Where a drone's upper and lower hull shells meet, the front edge of each side shoulder needs a backing strip. It holds the lower shell's edge and guides the upper shell into line when the two are bonded.

Datum: hull centre at seam height, x forward, y to the side. The shells are 1.6 mm thick and meet at z = 0. At each y their outside is an ellipse in x and z, with smooth curves between:

| y | front x | rear x | half height |
|---|---|---|---|
| 130 | 175 | −148 | 39 |
| 155 | 124 | −110 | 36 |
| 185 | 78 | −74 | 33 |
| 215 | 48 | −48 | 29 |
| 242 | 32 | −32 | 26 |
| 264 | 24 | −24 | 23 |

Back the seam from about y 150 to 245. An arm socket, 40 mm across, lies along y at x = 0; stay clear of it. The other shoulder is the mirror image. Loads are only air and handling. 120 a year.

The strip has to follow a surface that curves both ways, and there are only 120 a year. Printing it in PA12 powder gives that shape without a tool, and the nylon bends a little as the shells close over it.

I offset the outer face 0.1 mm from the shells' inside, for the glue, and make the strip 1.5 mm thick. It reaches 12 mm below the seam, where it is bonded in first, and 12 mm above, where it stands up as a guide and gives the upper shell the same lap.

It runs from y 145 to 250 and keeps to x above 20 mm, outside the socket. The shoulder's section is the same above and below the seam, so the strip is symmetrical about z = 0. Turned over about the x axis, the same piece fits the other shoulder.

The part in CadQuery (millimetres):

```python
"""Front band. Here z = 0 is the ground under the drone, so the seam lies at z = waist; x and y are the brief's."""

import math
import cadquery as cq

waist = 488  # height of the arm roots and of the seam between the shells
glue_gap = 0.1
wall = 1.6
wing_rows = [  # y, leading edge, trailing edge, half thickness
    (70, 235, -205, 46), (100, 212, -182, 43), (130, 175, -148, 39), (155, 124, -110, 36), (185, 78, -74, 33),
    (215, 48, -48, 29), (242, 32, -32, 26), (264, 24, -24, 23), (282, 17, -17, 17)]
band_lap = 12
band_thick = 1.5
nose_band_x = 252
wing_band_ys = (145, 250)
socket_d = 40


def polar(radius, angle):
    return radius * math.cos(math.radians(angle)), radius * math.sin(math.radians(angle))


def even(rows, count):
    """Rows at even steps, on curves that pass through the given rows and never overshoot them."""
    steps = [math.dist(a, b) for a, b in zip(rows, rows[1:])]
    rates = [[(v - u) / h for u, v in zip(a, b)] for a, b, h in zip(rows, rows[1:], steps)]
    slopes = [rates[0], *([2 * p * q / (p + q) if p * q > 0 else 0 for p, q in zip(a, b)] for a, b in zip(rates, rates[1:])), rates[-1]]
    out = []
    for i in range(count):
        s, k = i * sum(steps) / (count - 1), 0
        while k < len(steps) - 1 and s > steps[k]:
            s, k = s - steps[k], k + 1
        t, h = s / steps[k], steps[k]
        out.append([(1 + 2 * t) * (1 - t) ** 2 * a + t * (1 - t) ** 2 * h * p + t * t * (3 - 2 * t) * b + t * t * (t - 1) * h * q
                    for a, b, p, q in zip(rows[k], rows[k + 1], slopes[k], slopes[k + 1])])
    return out


def skin(rings, inset, axis):
    """A smooth solid through rings of points that stand along axis, drawn in by inset square to its surface."""
    wires, last = [], len(rings) - 1
    for i, ring in enumerate(rings):
        before, after = rings[max(i - 1, 0)], rings[min(i + 1, last)]
        inward = [(b - a).cross(ring[(j + 1) % len(ring)] - ring[j - 1]).normalized() for j, (a, b) in enumerate(zip(before, after))]
        if i in (0, last):
            inward = [n - axis * (n - inward[0]).dot(axis) for n in inward]
        points = [p + n * inset for p, n in zip(ring, inward)]
        edge = cq.Edge.makeSpline(points, periodic=True, parameters=list(range(len(ring) + 1)))
        wires.append(cq.Wire.assembleEdges([edge]))
    return cq.Solid.makeLoft(wires)


def wing(inset=0):
    circle = [polar(1, 90 - 15 * k) for k in range(24)]
    rings = [[cq.Vector((front + rear + (front - rear) * u) / 2, y, waist + thick * v) for u, v in circle]
             for y, front, rear, thick in even(wing_rows, 16)]
    return skin(rings, inset, cq.Vector(0, 1, 0))


xs = (socket_d / 2, nose_band_x)
ys = wing_band_ys

outside, inside = wing(wall + glue_gap), wing(wall + glue_gap + band_thick)
result = (
    cq.Workplane("XY", origin=(sum(xs) / 2, sum(ys) / 2, waist))
    .box(xs[1] - xs[0], ys[1] - ys[0], 2 * band_lap)
    .intersect(cq.Workplane(obj=outside))
    .cut(cq.Workplane(obj=inside))
)
```
